- Opens and shuts the extension oil way of a hydraulic knee. A gear motor with 0.035 N m turns it at every step.
- Datum: the thrust washer on which it stands. Its bore, 6.00 mm, runs from 1 to 28.5 mm above that.
- From below, the motor's 2 mm shaft reaches 3 mm up. A flat takes 0.5 mm off it.
- Oil comes in from above, along the axis, and leaves by a 3 mm port in the wall, 9 mm up.
- A fixed pin, 2 mm thick, stands in from the wall to 2 mm from the axis, 26.6 mm up, on the side opposite the port.
- Motion: 90 degrees between firm ends, from which the motor finds its zero. Shut up to 40 degrees, wide open at 90.
- No oil may reach the motor.
- 4,000 a year.

With so little torque the spool has to be small, smooth and loose enough to turn. It is turned in 420 and ground to 5.98 mm, which leaves 0.02 mm in the bore and little leakage.

Oil comes down a 3 mm hole from the top and leaves through a 2 mm cross hole at the port's height. On a 3 mm radius the port spans 30 degrees to each side of its middle and the hole 19.5, so they begin to meet 49.5 degrees before they line up. That gives the shut range of 40 degrees.

A notch in the top end leaves two faces square to each other. They meet the fixed pin 90 degrees apart, so the stops cost no extra piece.

Below the port a groove, 4.3 mm at its root, holds a 1 mm O-ring that keeps oil from the motor. A slot 1.54 mm wide fits over the shaft's flat.

CAD program (build123d, mm):

```python
"""Valve spool. Z runs up its axis, and the top of the thrust washer lies at Z = 49."""

from collections import namedtuple
from functools import cache
from math import acos, radians, sin, sqrt, tan
from build123d import *

Y = Vector(0, 1, 0)
Z = Vector(0, 0, 1)
PLAN = Plane.XY
Bore = namedtuple("Bore", "at along d depth how through sink pitch", defaults=("drill", False, 0, 0))
COARSE = {3: 0.5, 4: 0.7, 5: 0.8, 6: 1, 8: 1.25, 10: 1.5, 12: 1.75, 16: 2}
TAP_RUNOUT, DRILL_POINT = 2, 118  # pitches drilled beyond a blind thread; degrees
REAM_STOCK, REAM_RUNOUT, BORED_FROM = 0.2, 0.55, 8  # on diameter; drilled beyond a blind seat; larger blind seats are bored
PRESS = 0.02
SPOOL_D = 6
SPOOL_ENDS = (49.05, 77)
STORE_PORT = 58
LOWER_PORT = 69.5
STOP_PIN = (2, 5)
SPOOL_R, SPOOL_SEAL, SPOOL_FLOOR, SPOOL_SLOT, SPOOL_NOTCH, MOTOR_SHAFT = SPOOL_D / 2 - 0.01, 54.2, 56.5, 52.3, 74.2, (2, 11, 0.5)


def spool(flexion):
    """Half section of the spool. With flexion it is that of a sister spool for the flexion oil way, which has two more grooves."""
    grooves = [(SPOOL_SEAL - 0.7, SPOOL_SEAL + 0.7, 2.15), *([(STORE_PORT - 1, STORE_PORT + 1, 2.3), (LOWER_PORT - 2.3, LOWER_PORT - 1.3, 2.6)] if flexion else [])]
    return [(0, SPOOL_ENDS[0]), (SPOOL_R, SPOOL_ENDS[0]), *(p for a, b, root in grooves for p in ((SPOOL_R, a), (root, a), (root, b), (SPOOL_R, b))),
            (SPOOL_R, SPOOL_ENDS[1] - 0.3), (SPOOL_R - 0.3, SPOOL_ENDS[1]), (1.5, SPOOL_ENDS[1]), (1.5, SPOOL_FLOOR), (0, SPOOL_FLOOR)]


def spool_holes(flexion):
    return [Bore((0, SPOOL_D / 2, z), -Y, 2, SPOOL_D, through=True) for z in (STORE_PORT, LOWER_PORT + 1)[: 1 + flexion]]


def rounded(corners):
    """A polygon through corners (x, y, radius)."""
    edges, ends = [], []
    for before, (x, y, r), after in zip(corners[-1:] + corners, corners, corners[1:] + corners[:1]):
        p = Vector(x, y)
        a, b = (Vector(*before[:2]) - p).normalized(), (Vector(*after[:2]) - p).normalized()
        half = acos(a.dot(b)) / 2
        ends.append((p + a * (r / tan(half)), p + b * (r / tan(half))))
        if r:
            edges.append(Edge.make_three_point_arc(ends[-1][0], p + (a + b).normalized() * (r / sin(half) - r), ends[-1][1]))
    edges += [Edge.make_line(a[1], b[0]) for a, b in zip(ends, ends[1:] + ends[:1]) if (a[1] - b[0]).length > 1e-6]
    return Face(Wire(edges))


def box(x0, x1, y0, y1, r=0):
    return rounded([(x0, y0, r), (x1, y0, r), (x1, y1, r), (x0, y1, r)])


def half_section(profile):
    points = [Vector(r, 0, z) for r, z, *_ in profile]
    edges = []
    for a, b, (_, _, *arc) in zip(points[-1:] + points, points, profile):
        if arc:
            rise = abs(arc[0]) - sqrt(arc[0] ** 2 - (b - a).length ** 2 / 4)
            edges.append(Edge.make_three_point_arc(a, (a + b) / 2 + Y.cross(b - a).normalized() * rise * (1 if arc[0] > 0 else -1), b))
        elif (b - a).length > 1e-6:
            edges.append(Edge.make_line(a, b))
    return Face(Wire(edges))


def aim(at, along=Z):
    return Location(Plane(origin=at, z_dir=along))


def pad(sketch, plane, start, end, mode=Mode.ADD):
    """Extrudes a sketch on the plane from start to end along its normal."""
    extrude(plane.offset(start).from_local_coords(sketch), amount=end - start, dir=plane.z_dir, mode=mode)


def pocket(sketch, plane, start, end):
    pad(sketch, plane, start, end, Mode.SUBTRACT)


def turn(profile, place=Location(), mode=Mode.ADD):
    revolve(half_section(profile).moved(place), Axis.Z.located(place), mode=mode)


def drill(holes):
    for hole in holes:
        r, mouth = hole.d / 2, max(hole.sink, hole.d) / 2
        profile = [(0, 0), (mouth, 0), (r, mouth - r), (r, hole.depth), (0, hole.depth)]
        if hole.how == "lead":
            profile[1:3] = [(r + hole.depth * tan(radians(30)), 0)]
        elif hole.how == "tap" and not hole.through:
            pitch = hole.pitch or COARSE[hole.d]
            core, floor = r - pitch / 2, hole.depth + TAP_RUNOUT * pitch
            profile[-1:] = [(core, hole.depth), (core, floor), (0, floor + (0 if hole.pitch else core / tan(radians(DRILL_POINT / 2))))]
        elif hole.how == "ream" and not hole.through and hole.d < BORED_FROM:
            core, floor = r - REAM_STOCK / 2, hole.depth + REAM_RUNOUT
            profile[-1:] = [(core, hole.depth), (core, floor), (0, floor + core / tan(radians(DRILL_POINT / 2)))]
        elif hole.how == "drill" and not hole.through:
            profile[-1] = (0, hole.depth + r / tan(radians(DRILL_POINT / 2)))
        turn(profile, aim(hole.at, hole.along), Mode.SUBTRACT)


@cache
def make_spool(flexion):
    r, (shaft, _, flat) = STOP_PIN[0] / 2, MOTOR_SHAFT
    with BuildPart() as piece:
        turn(spool(flexion))
        drill(spool_holes(flexion))
        pocket(box(-r, SPOOL_D, -SPOOL_D, r, 1.1), PLAN, SPOOL_NOTCH, SPOOL_ENDS[1])
        pocket(box(-SPOOL_D, SPOOL_D, -shaft / 2 - PRESS, shaft / 2 - flat + PRESS), PLAN, SPOOL_ENDS[0], SPOOL_SLOT)
    return piece.part


result = make_spool(False)
```
